- Drives the high-pressure oil pump of an underwater glider, slowing its motor 4:1.
- Mates with a steel pinion: 17 teeth, module 1, 20° pressure angle, 8 mm wide, at 42.5 mm centres.
- Pump shaft: 8 mm, with a flat 0.5 mm deep. It stands 15 mm out of a fixed plate, which is the datum.
- The pinion's teeth run from 1 to 9 mm off that plate.
- The near side of a fixed pipe lies 37.7 mm from the shaft's axis.
- Torque at the pump: 0.55 N m working, 1.1 N m peak, at 1725 rpm.
- Runs 19 minutes at a time in the dry hull, with no oil bath.
- Four a year.

The ratio and the centres call for 68 teeth at module 1. That makes the gear 70 mm over its tips, which clears the pipe by 2.7 mm.

Tooth load is low: 1.1 N m / 34 mm = 32 N at peak. Wear without an oil bath matters more than strength, so the gear is 42CrMo4, hobbed and hardened like a normal steel pair, with the bore ground afterwards. Hardness alone does not keep dry steel from scuffing, and these teeth meet at 6 m/s, so both gears must be brushed with a clinging gear grease fit for that speed at assembly, and again whenever the hull is opened. The teeth are 8 mm wide to match the pinion, and thinned a little for backlash.

A hub on the outer side, 18 mm across and 6 mm long, holds one M3 set screw on the shaft's flat. Teeth and hub together are 14 mm long, so the gear stands 1 mm off the plate and ends flush with the shaft. With the hub outside, a key reaches the screw past the teeth. The blank stays a plain disc, since 8 mm of steel is quick to turn and four a year do not justify lightening holes.

The part in build123d (millimetres):

```python
"""Pump gear. Z points away from the fixed plate; z = 0 is the near face of the teeth, 1 mm off that plate."""

import math
from build123d import *

MODULE = 1
PUMP_TEETH = (17, 68)
PUMP_GEAR_W = 8
PUMP_HUB_L = 6
PUMP_SHAFT_D = 8
BACKLASH = 0.14
DOWN = (Align.CENTER, Align.CENTER, Align.MAX)


def polar(radius, angle):
    return radius * math.cos(math.radians(angle)), radius * math.sin(math.radians(angle))


def radial(radius, z, angle):
    """A place whose Z points away from the axis."""
    return Rot(0, 0, angle) * Pos(radius, 0, z) * Rot(0, 90, 0)


def half_section(corners, start=0):
    """A sketch to revolve. Corners are (radius, station); a third item is a chamfer, a fillet if "round" follows, or "arc" on a point midway along one."""
    points = []
    for before, here, after in zip(corners[-1:] + corners[:-1], corners, corners[1:] + corners[:1]):
        p = Vector(here[0], here[1] - start)
        if len(here) == 2 or here[2] == "arc":
            points.append((p, len(here) == 3))
            continue
        u, v = [(Vector(q[0], q[1] - start) - p).normalized() for q in (before, after)]
        if len(here) == 3:
            points += [(p + u * here[2], False), (p + v * here[2], False)]
        else:
            half = math.radians(u.get_angle(v)) / 2
            reach, rise = here[2] / math.tan(half), here[2] / math.sin(half) - here[2]
            points += [(p + u * reach, False), (p + (u + v).normalized() * rise, True), (p + v * reach, False)]
    with BuildSketch(Plane.XZ) as sketch:
        with BuildLine():
            for (a, a_mid), (b, b_mid), (c, _) in zip(points, points[1:] + points[:1], points[2:] + points[:2]):
                if b_mid:
                    ThreePointArc(a, b, c)
                elif not a_mid:
                    Line(a, b)
        make_face()
    return sketch.sketch


def plain_hole(d, depth):
    Cylinder(d / 2, depth, align=DOWN, mode=Mode.SUBTRACT)


def involute(teeth, radius):
    """Half the angle that a tooth of nominal thickness takes at this radius."""
    unwound = lambda angle: math.tan(angle) - angle
    base = MODULE * teeth / 2 * math.cos(math.radians(20))
    return math.degrees(math.pi / 2 / teeth + unwound(math.radians(20)) - unwound(math.acos(min(base / radius, 1))))


def gear_outline(teeth):
    """Involute teeth, 20 degrees; one points along X."""
    pitch_r, thin = MODULE * teeth / 2, math.degrees(BACKLASH / 2 / (MODULE * teeth))
    root, tip = pitch_r - 1.25 * MODULE, pitch_r + MODULE
    foot = max(root, pitch_r * math.cos(math.radians(20)))
    flank = lambda r, k, side: polar(r, 360 * k / teeth + side * (involute(teeth, r) - thin))
    with BuildSketch() as sketch:
        with BuildLine():
            for k in range(teeth):
                for side in (-1, 1):
                    ThreePointArc(*[flank(r, k, side) for r in (foot, (foot + tip) / 2, tip)])
                    if foot > root:
                        Line(flank(root, k, side), flank(foot, k, side))
                RadiusArc(flank(tip, k, -1), flank(tip, k, 1), -tip)
                RadiusArc(flank(root, k, 1), flank(root, k + 1, -1), -root)
        make_face()
    return sketch.sketch


def gear_corners(teeth, width, bore, hub_d, hub_l):
    """The blank: teeth from z = 0, then the hub."""
    tip, blend = MODULE * (teeth + 2) / 2, min(1, MODULE * (teeth / 2 - 1.25) - hub_d / 2 - 0.1)  # the blend at the hub stays under the roots
    return [(bore / 2, 0, 0.3), (tip, 0), (tip, width), (hub_d / 2, width, blend), (hub_d / 2, width + hub_l, 0.3), (bore / 2, width + hub_l, 0.3)]


def spur_gear(teeth, width, bore, hub_d, hub_l):
    with BuildPart() as gear:
        revolve(half_section(gear_corners(teeth, width, bore, hub_d, hub_l)), Axis.Z)
        extrude(gear_outline(teeth), amount=width + hub_l, mode=Mode.INTERSECT)
        with Locations(radial(hub_d / 2 + 1, width + hub_l / 2, 180)):
            plain_hole(3, hub_d / 2 + 1)
    return gear.part


PUMP_GEAR = (PUMP_TEETH[1], PUMP_GEAR_W, PUMP_SHAFT_D, 18, PUMP_HUB_L)

result = spur_gear(*PUMP_GEAR)
```
